We need the upright pin on which the rover's balancing bar swings.

It stands in a bracket with two ears, each 10 thick and 29.8 apart, so 49.8 overall, with reamed 20 mm holes in line. A bronze bush of 20 mm bore and 29.4 length turns on it between the ears. On the upper ear a step rises 4 mm; its face is 12.1 from the pin's axis. Below the lower ear a rib comes within 20 of the axis.

The bar pushes sideways with up to 2.6 kN, either way. The pin must not turn with the bush, or it will wear the aluminium ears. It must not fall out, and securing it must not squeeze the ears onto the bush. It is fitted from above, in wet and dusty surroundings. Two a year.

Load is no problem at 20 mm. With the force at mid-span between the ears' centres, 2600 × 39.8 / 4 = 25.9 N m gives 33 MPa. So the shape is about staying put.

The head is 28 across and 6 high, with two flats 24 apart. One flat lies 0.1 from the bracket's step, which stops the pin from turning.

The 19.95 shank is 49.8 long, exactly through both ears. There it steps down to an M16 thread, 26 long, with a 4 mm relief. A washer under the nut meets this shoulder, so tightening it can pull the ears together only by what the shank falls short of them. With the shank's length and the ears' 49.8 each held to 0.1 either way, that is 0.2 at most, and the bush has 0.4 of play. The nut has a nylon insert, so that it doesn't shake loose. A 30 mm washer reaches 15 from the axis and clears the rib by 5.

The material is 42CrMo4, a hard enough partner for bronze, zinc plated against the wet. The pin is turned and threaded, and the flats are milled.

The model, in FreeCAD:

```python
"""Bar pin."""

import FreeCAD as App
import Part
from FreeCAD import Vector

BAR_T = 25.4
BUSH_L = BAR_T + 4
PIN_D = 20
PIN_THREAD = 26
PIN_HEAD_D, PIN_HEAD_H, PIN_FLATS = 28, 6, 24
CLEVIS_WALL = 10
CLEVIS_GAP = BUSH_L + 0.4
CLEVIS_H = CLEVIS_GAP + 2 * CLEVIS_WALL


def spin(section):
    """Revolves a section of (radius, z) about z."""
    points = [Vector(r, 0, z) for r, z in section]
    face = Part.Face(Part.makePolygon(points + points[:1]))
    return face.revolve(Vector(0, 0, 0), Vector(0, 0, 1), 360)


EDGE = 0.5  # lead-in chamfer
RELIEF_D, RELIEF_W = 13, 4
PIN_SECTION = [(0, PIN_HEAD_H), (PIN_HEAD_D / 2, PIN_HEAD_H), (PIN_HEAD_D / 2, 0), (PIN_D / 2 - 0.025, 0),
               (PIN_D / 2 - 0.025, EDGE - CLEVIS_H), (PIN_D / 2 - EDGE, -CLEVIS_H),
               (RELIEF_D / 2, -CLEVIS_H), (RELIEF_D / 2, -CLEVIS_H - RELIEF_W), (8, -CLEVIS_H - RELIEF_W),
               (8, 1.5 - CLEVIS_H - PIN_THREAD), (6.5, -CLEVIS_H - PIN_THREAD), (0, -CLEVIS_H - PIN_THREAD)]

pin = spin(PIN_SECTION)
for x in (PIN_FLATS / 2, -PIN_FLATS / 2 - PIN_HEAD_D):
    pin = pin.cut(Part.makeBox(PIN_HEAD_D, PIN_HEAD_D, PIN_HEAD_H, Vector(x, -PIN_HEAD_D / 2, 0)))

result = pin.removeSplitter()
Part.show(result)
```
